Three 5 l cans of peroxide, 5.3 kg each, ride at the front of a robot. This part carries them and ties the front of the frame to the deck; 100 a year. Datum: deck top, middle of the robot, x rearward, mm.

- Deck: M10 screws at (−308, ±208), z = 0. When a hand leans on a front corner of the open hood, one takes up to 400 N.
- Side plates: inner faces at y = ±210, front edges at x = −288, M4 screws at x = −269 and 12, z = 29.
- Can pockets, 207 x 138: undersides at z = 46, centres at x = −180, y = 0 and ±140. Each has M4 screws 50 before and behind its centre, and a 10 mm drain there.
- A drip tray, 36 high, slides out sideways underneath, between x = −253 and −3.
- A bulkhead stands at x = 23.

Staff reach in at every refill.

The cans must stand above a drip tray that leaves sideways, so the sides underneath have to stay open. One folded sheet does it: a foot on the two deck points, a web up the front, and a floor back to the bulkhead.

Each side plate is met by only two tabs, 22 mm wide, folded down from the floor. They clear the drip tray by 5 mm in front and 4 mm behind. The floor is 402 mm wide, which leaves relief beside the tabs' bends; the foot is 460 mm, to reach the deck screws.

A side plate's load comes in at the front tab's screw, 39 mm behind the deck screw. The deck screw clamps the foot, so foot and floor share that lever, about half each. With 400 N at 19.5 mm on a strip 50 mm wide, 3 mm sheet sees 6 x 400 x 19.5 / (50 x 9) = 104 MPa, half the yield of 304, which is about 210 MPa. With a loose deck screw the floor would bear it all at the tab, 208 MPa, with nothing in hand, so the M10 screws go in tight and with thread-locker.

Stainless 304 stands the peroxide, and is passivated after laser cutting and folding. Clinch nuts take the M4 screws. A 0.3 mm chamfer runs along the foot's front and up both sides to the floor, on both faces of the sheet, because hands meet these edges. The web's two shoulders, 34 mm above the deck, stand 20 mm outside the side plates' inner faces, where sharp, square corners could cut a hand that reaches in. So both corners are rounded to 6 mm, and the chamfer runs over them. A 3 mm radius at the inner end of each shoulder lets it run on up the web and along the floor's sides.

CAD program (CadQuery, mm):

```python
"""Can tray. On both faces, the chamfer runs along the foot's front, up both ends of the web, over its shoulders and along the floor's sides."""

import cadquery as cq

SIDES = (-1, 1)
CLEAR = {3: 3.4, 4: 4.5, 5: 5.5, 6: 6.6, 10: 11}  # ISO 273 clearance holes
CLINCH = (5.4, 7.9, 2)
DECK_Z = 352  # top of the base
POST = (308, 208)
FRAME_Y = 210  # inner faces of the cheeks
TRAY_T = 3  # the can tray carries a hand that leans on the open hood
FLOOR_Z, FLOOR_X, FLANGE_X, FLANGE_Y = 398, -292, -327, 230  # the can tray: floor, front web, foot
FLOOR_Y, SHOULDER_Z, FLANGE_R = FRAME_Y - 3 * TRAY_T, FLOOR_Z - 4 * TRAY_T, 6  # the web steps in to the floor's width at its shoulders
SHEET_EDGE = 0.3  # chamfer on the front and side edges, which a hand meets at each refill
BULKHEAD_X = 23
TRAY_SCREWS, TRAY_SCREW_Z, TRAY_TAB = (-269, 12), 381, 22
CAN_X = -180
CAN_PITCH = 140
POCKET_X = CAN_X
POCKET_SCREWS = (-50, 50)
DRAIN_D = 10
CANS = [k * CAN_PITCH for k in (-1, 0, 1)]


def side_flanges(z1, x0, x1, t):
    """A channel along x whose flanges lie against the cheeks; its web is level with the floor, z1 is the flanges' edge."""
    return (
        cq.Workplane("YZ", origin=(x0, 0, 0))
        .moveTo(-FRAME_Y, z1)
        .vLineTo(FLOOR_Z - 2 * t)
        .tangentArcPoint((2 * t, 2 * t))
        .hLineTo(FRAME_Y - 2 * t)
        .tangentArcPoint((2 * t, -2 * t))
        .vLineTo(z1)
        .hLineTo(FRAME_Y - t)
        .vLineTo(FLOOR_Z - 2 * t)
        .tangentArcPoint((-t, t))
        .hLineTo(-FRAME_Y + 2 * t)
        .tangentArcPoint((-t, -t))
        .vLineTo(z1)
        .close()
        .extrude(x1 - x0)
    )


def folded_can_tray():
    """A foot on the two front deck points, a web, and the floor that the pockets stand on."""
    t = TRAY_T
    front, back = FLOOR_X - t / 2, FLOOR_X + t / 2  # faces of the web
    # Every bend has one thickness as its inner radius.
    tray = (
        cq.Workplane("XZ", origin=(0, FLANGE_Y, 0))
        .moveTo(FLANGE_X, DECK_Z)
        .hLineTo(back - 2 * t)
        .tangentArcPoint((2 * t, 2 * t))
        .vLineTo(FLOOR_Z - 2 * t)
        .tangentArcPoint((t, t))
        .hLineTo(BULKHEAD_X)
        .vLineTo(FLOOR_Z)
        .hLineTo(front + 2 * t)
        .tangentArcPoint((-2 * t, -2 * t))
        .vLineTo(DECK_Z + 2 * t)
        .tangentArcPoint((-t, -t))
        .hLineTo(FLANGE_X)
        .close()
        .extrude(2 * FLANGE_Y)
    )
    for s in SIDES:  # the floor is narrower than the foot, and relieved beside its tabs
        relief = cq.Workplane("XY").box(
            BULKHEAD_X - FLANGE_X, FLANGE_Y - FLOOR_Y, FLOOR_Z - SHOULDER_Z, centered=(False, True, False)
        )
        tray = tray.cut(relief.translate((FLANGE_X, s * (FLOOR_Y + FLANGE_Y) / 2, SHOULDER_Z)))
        corner = cq.selectors.NearestToPointSelector((FLOOR_X, s * FLANGE_Y, SHOULDER_Z))
        tray = tray.edges(corner).fillet(FLANGE_R)  # a hand meets the shoulder's corner
        inner_end = cq.selectors.NearestToPointSelector((FLOOR_X, s * FLOOR_Y, SHOULDER_Z))
        tray = tray.edges(inner_end).fillet(TRAY_T)  # the chamfer runs on round its inner end
    tray = tray.edges("|Z and <X").fillet(FLANGE_R)
    tray = tray.edges("|Y and <X").chamfer(SHEET_EDGE)  # from the foot's two front edges it follows the outline

    for x in TRAY_SCREWS:  # the drip tray passes between these tabs
        tray = tray.union(side_flanges(TRAY_SCREW_Z - 12, x - TRAY_TAB / 2, x + TRAY_TAB / 2, TRAY_T))
    tray = tray.cut(
        cq.Workplane("XZ", origin=(0, FRAME_Y, 0))
        .pushPoints([(x, TRAY_SCREW_Z) for x in TRAY_SCREWS])
        .circle(CLINCH[0] / 2)
        .extrude(2 * FRAME_Y)
    )
    return (
        tray.copyWorkplane(cq.Workplane("XY", origin=(0, 0, FLOOR_Z)))
        .pushPoints([(-POST[0], s * POST[1]) for s in SIDES])
        .hole(CLEAR[10])
        .pushPoints([(POCKET_X + x, y) for x in POCKET_SCREWS for y in CANS])
        .hole(CLINCH[0])
        .pushPoints([(POCKET_X, y) for y in CANS])
        .hole(DRAIN_D)
    )


result = folded_can_tray()
```
